- Bottom of a vibrating bowl for loose M3 screws. The screws wander outward on it and climb a spiral track along the wall.
- Datum: the bowl's axis and the floor's top face.
- Wall: 304 sheet, 222 mm inside diameter, to be welded to the floor.
- Spiral: flat 304 bar, 12 wide and 2 thick, against the wall. It starts level with the top face and rises 35 mm a turn.
- Below: a flat carrier, 197 mm across, with an M10 thread in the middle. A cone 120 mm across is clamped on top by that bolt.
- Half the bowls wind clockwise, half the other way.
- Shaken at 100 Hz by 0.2 mm, about 8 g, with some 1 kg of screws.
- 160 a year.

A flat disc does the job and can be laser cut in one pass, with its notch and centre hole. I use 304, like the wall and spiral, so that all three weld together and are painted as one bowl.

The disc is 222 mm across and fills the wall. At 8 g, 1 kg of screws presses with about 80 N, and most of the floor lies on the carrier; only 13 mm stands over its edge. At 3 mm it is 1 mm thicker than the spiral, whose start therefore lies wholly within the floor's edge for welding.

The spiral needs room until its underside has risen above the floor. It climbs 2 mm in 360 x 2 / 35 = 20.6 degrees, so the notch at the rim is about 22 degrees long and 12.2 mm wide. The disc has no upper side of its own: turned over, it suits a bowl that winds the other way. The centre hole is 11 mm for the M10 bolt.

CAD program (CadQuery, mm):

```python
"""Bowl floor. The spiral starts flush in the notch at +x. z = 0 is the middle of the thickness; the top face is z = 1.5."""

import cadquery as cq

CLEAR = {3: 3.4, 4: 4.5, 5: 5.5, 6: 6.6, 8: 9, 10: 11}
BOWL_D = 225
BOWL_T = 1.5
FLOOR_T = 3
SPIRAL_W, SPIRAL_T, SPIRAL_PITCH = 12, 2, 35
BOWL_R = BOWL_D / 2 - BOWL_T


def rolled(r, t, z0, z1, start, arc):
    """Part of a ring about z, from its inside radius outward."""
    return (
        cq.Workplane("XZ")
        .moveTo(r, z0)
        .rect(t, z1 - z0, centered=False)
        .revolve(arc, (0, 0, 0), (0, 1, 0))
        .rotate((0, 0, 0), (0, 0, 1), start)
    )


SEAM_GAP = 0.2  # degrees
FLOOR_NOTCH = 360 * SPIRAL_T / SPIRAL_PITCH + 1

notch = rolled(BOWL_R - SPIRAL_W - 0.2, 2 * SPIRAL_W, -FLOOR_T, FLOOR_T, -FLOOR_NOTCH, FLOOR_NOTCH + SEAM_GAP)

floor = (
    cq.Workplane("XY")
    .circle(BOWL_R)
    .circle(CLEAR[10] / 2)
    .extrude(FLOOR_T / 2, both=True)
    .cut(notch)
)

result = floor
```
